A track mover's drive wheel is turned by a single roller chain: 9.525 mm pitch, 6.35 mm rollers, 5.72 mm between inner plates. The motor's sprocket has 15 teeth and the wheel must turn at 15/28 of its speed. Design the wheel's sprocket. From the wheel's axis, the hub offers a round nose 50 mm across and a flat flange with six M5 threads on a 60 mm circle. The middle of the chain runs 2.5 mm in front of the flange's face. Rated torque is 58 N m, with peaks of 85 N m in both directions. The chain runs open, so grit and water get in. Build quantity is 3,000 a year.

The ratio fixes 28 teeth, which puts the pitch circle at 85.1 mm and the tips at 90.3 mm. The hub already has a flange, so the sprocket can be a flat ring with no boss, laser-cut from 5 mm C45. That thickness leaves 0.36 mm a side between the chain's inner plates. Teeth with square sides can catch those plates and lift the chain when it runs slightly out of line. So both sides of the teeth are relieved on a lathe after cutting, with a 9.5 mm radius that takes off 1.2 mm a side at the tips and leaves them 2.6 mm wide. The plates then come onto the tips with 1.56 mm a side.

The bore is 50.2 mm and centres on the hub's nose. Six 5.5 mm holes take the screws; at 85 N m the torque puts 85 / 0.030 / 6 = 470 N on each. The chain's pull, 85 / 0.0425 = 2,000 N, adds 2,000 / 6 = 330 N, so the worst-placed screw carries 800 N. Over the 14.2 mm² of an M5 thread that is 56 MPa, which is little even in plain shear. Between holes and tooth roots there is 6.5 mm of metal, and 2.1 mm between holes and bore.

C45 is chosen for the teeth, which wear in grit. The piece is tumbled to take off the cut edge and zinc-plated. It is flat and symmetrical, so either face can go against the flange and a worn sprocket can be turned over.

The model, in build123d:

```python
"""Wheel sprocket. Centred on the hub's nose and bolted to its flange."""

import math
from build123d import *

HUB_NOSE_D = 50
FLANGE_PCD = 60
FLANGE_HOLES = 6
CHAIN_PITCH = 9.525
SPROCKET_TEETH = 28
SPROCKET_T = 5
TOOTH_H = 2.6
SEAT_R = 3.25
SIDE_R = 9.5
SIDE_RELIEF = 1.2
M5_CLEAR = 5.5


def polar(radius, degrees, centre=(0, 0)):
    return centre[0] + radius * math.cos(math.radians(degrees)), centre[1] + radius * math.sin(math.radians(degrees))


FLANGE_SCREWS = [polar(FLANGE_PCD / 2, (k + 0.5) * 360 / FLANGE_HOLES) for k in range(FLANGE_HOLES)]


def pitch_radius(teeth):
    return CHAIN_PITCH / 2 / math.sin(math.pi / teeth)


def tip_angle(teeth):
    """Half the mouth of a tooth gap, at the tip circle."""
    r = pitch_radius(teeth)
    tip, flank = r + TOOTH_H, CHAIN_PITCH - SEAT_R
    return 360 / teeth - math.degrees(math.acos((r * r + tip * tip - flank * flank) / (2 * r * tip)))


def sprocket_teeth(teeth):
    """A roller seat at -x and at every pitch from there; each flank is an arc about the next roller."""
    r, step = pitch_radius(teeth), 360 / teeth
    tip, flank = r + TOOTH_H, CHAIN_PITCH - SEAT_R
    mouth = tip_angle(teeth)
    with BuildSketch() as outline:
        with BuildLine():
            for k in range(teeth):
                a = 180 + k * step
                left, right = (polar(SEAT_R, a + s * (90 + step / 2), polar(r, a)) for s in (-1, 1))
                RadiusArc(polar(tip, a - mouth), left, -flank)
                ThreePointArc(left, polar(r - SEAT_R, a), right)
                RadiusArc(right, polar(tip, a + mouth), -flank)
                RadiusArc(polar(tip, a + mouth), polar(tip, a + step - mouth), -tip)
        make_face()
    return outline.sketch


def turned_section(teeth):
    """The half section that the lathe leaves: flat faces, with both sides of the teeth rounded off toward the tips."""
    half, tip = SPROCKET_T / 2, pitch_radius(teeth) + TOOTH_H
    reach = lambda depth: math.sqrt(depth * (2 * SIDE_R - depth))
    flat = tip - reach(SIDE_RELIEF)
    edge = flat + reach(half)  # the two arcs meet here, beyond the tips
    with BuildSketch(Plane.XZ) as section:
        with BuildLine():
            Polyline((flat, -half), (0, -half), (0, half), (flat, half))
            ThreePointArc((flat, half), (tip, half - SIDE_RELIEF), (edge, 0))
            ThreePointArc((edge, 0), (tip, SIDE_RELIEF - half), (flat, -half))
        make_face()
    return section.sketch


teeth, section = sprocket_teeth(SPROCKET_TEETH), turned_section(SPROCKET_TEETH)
with BuildPart() as sprocket:
    with BuildSketch():
        add(teeth)
        Circle(HUB_NOSE_D / 2 + 0.1, mode=Mode.SUBTRACT)
        with Locations(*FLANGE_SCREWS):
            Circle(M5_CLEAR / 2, mode=Mode.SUBTRACT)
    extrude(amount=SPROCKET_T, both=True)  # too thick; the turned section brings it to size
    revolve(section, Axis.Z, mode=Mode.INTERSECT)

result = sprocket.part
```
